A small camera pod tilts from 30° up to 80° down under a robot's head, driven by a servo on its left, and this part carries its right-hand pivot. From the tilt axis, x forward and z up, it hangs on a beam with M3 threads at x −26 and −14, z 43, whose face lies 21 mm to the right of the pod's middle. The pivot is a 685 ball bearing (5 x 11 x 5 mm) whose inner ring stands against a 6.9 mm trunnion, 22 mm from the middle, and is clamped there by a 12 mm cap, screwed into the trunnion from outside. A knock may push the pod toward the servo with 50 N; the part is in plain view, and 100 are needed each year.

The threads lie behind and above the axis, so the arm runs back from the bearing and then up. It is milled from 6 mm thick 6061-T6 and lies flat against the beam, so one plane sets the bearing square.

The 10.99 mm seat is bored 5 mm deep from the outside for a light press, with a chamfer to start the bearing. That leaves a 1 mm lip on the inner side with an 8.5 mm hole, through which the trunnion passes. A knock toward the servo pulls the bearing against this lip instead of out of its seat. The boss has 3 mm of wall round the bearing.

The upright is 10 mm wide. If the arm took all 50 N, the bending 30 mm above the axis would be 1.5 N m on 60 mm³, or 25 MPa, with some twist added; the alloy yields at about ten times that. The top widens to 22 mm for two screws, which keep it from swinging. It is anodised black, with the seat masked.

CAD program (build123d, mm):

```python
"""Tilt arm. Lies on its inner face; its origin is on the tilt axis."""

from build123d import *

TILT_ARM_T = 6
TILT_ARM_BORE = 8.5
TILT_BOSS = 8.5
HANGER_HOLES = [(-26, 43), (-14, 43)]  # from the tilt axis
CLEAR = {2: 2.4, 3: 3.4, 4: 4.5, 5: 5.5}
BEARINGS = {"608": (8, 22, 7), "685": (5, 11, 5), "6805": (25, 37, 7), "6902": (15, 28, 7)}
SEATS = {name: outside - 0.01 for name, (_, outside, _) in BEARINGS.items()}  # light press
LEAD_IN = 0.4
ORIGIN = [(0, 0)]


def rod(d, z0, z1, at=ORIGIN, plane=Plane.XY, mode=Mode.ADD):
    with Locations(*[plane.location * Location((x, y, min(z0, z1))) for x, y in at]):
        Cylinder(d / 2, abs(z1 - z0), align=(Align.CENTER, Align.CENTER, Align.MIN), mode=mode)


def hole(d, z0, z1, at=ORIGIN, plane=Plane.XY):
    rod(d, z0, z1, at, plane, Mode.SUBTRACT)


def lead_in(d, face, way, at=ORIGIN, size=LEAD_IN):
    """The chamfer at a seat's mouth; way: +1 if the mouth looks up."""
    with Locations(*[Location((x, y, face), (0 if way > 0 else 180, 0, 0)) for x, y in at]):
        Cone(d / 2 - size, d / 2 + size, 2 * size, align=(Align.CENTER, Align.CENTER, Align.MAX), mode=Mode.SUBTRACT)


def prism(sketch, z0, z1, plane=Plane.XY, mode=Mode.ADD):
    extrude(plane.offset(z0) * sketch, amount=z1 - z0, dir=plane.z_dir, mode=mode)


def tilt_arm_plan():
    (x0, top), (x1, _) = HANGER_HOLES
    with BuildSketch() as plan:
        Polygon((0, -7), (0, 7), (x0 + 9, 7), (x0 + 9, top - 13), (x1 + 5, top - 6), (x1 + 5, top + 6), (x0 - 5, top + 6), (x0 - 5, top - 6), (x0 - 1, top - 13), (x0 - 1, -3), (x0 + 8, -7), align=None)
        Circle(TILT_BOSS)
        fillet([v for v in plan.vertices() if v.X < -1], 3.5)
    return plan.sketch


with BuildPart() as arm:
    prism(tilt_arm_plan(), 0, TILT_ARM_T)
    hole(TILT_ARM_BORE, 0, TILT_ARM_T)
    hole(SEATS["685"], TILT_ARM_T - BEARINGS["685"][2], TILT_ARM_T)
    lead_in(SEATS["685"], TILT_ARM_T, 1)
    hole(CLEAR[3], 0, TILT_ARM_T, HANGER_HOLES)

result = arm.part
```
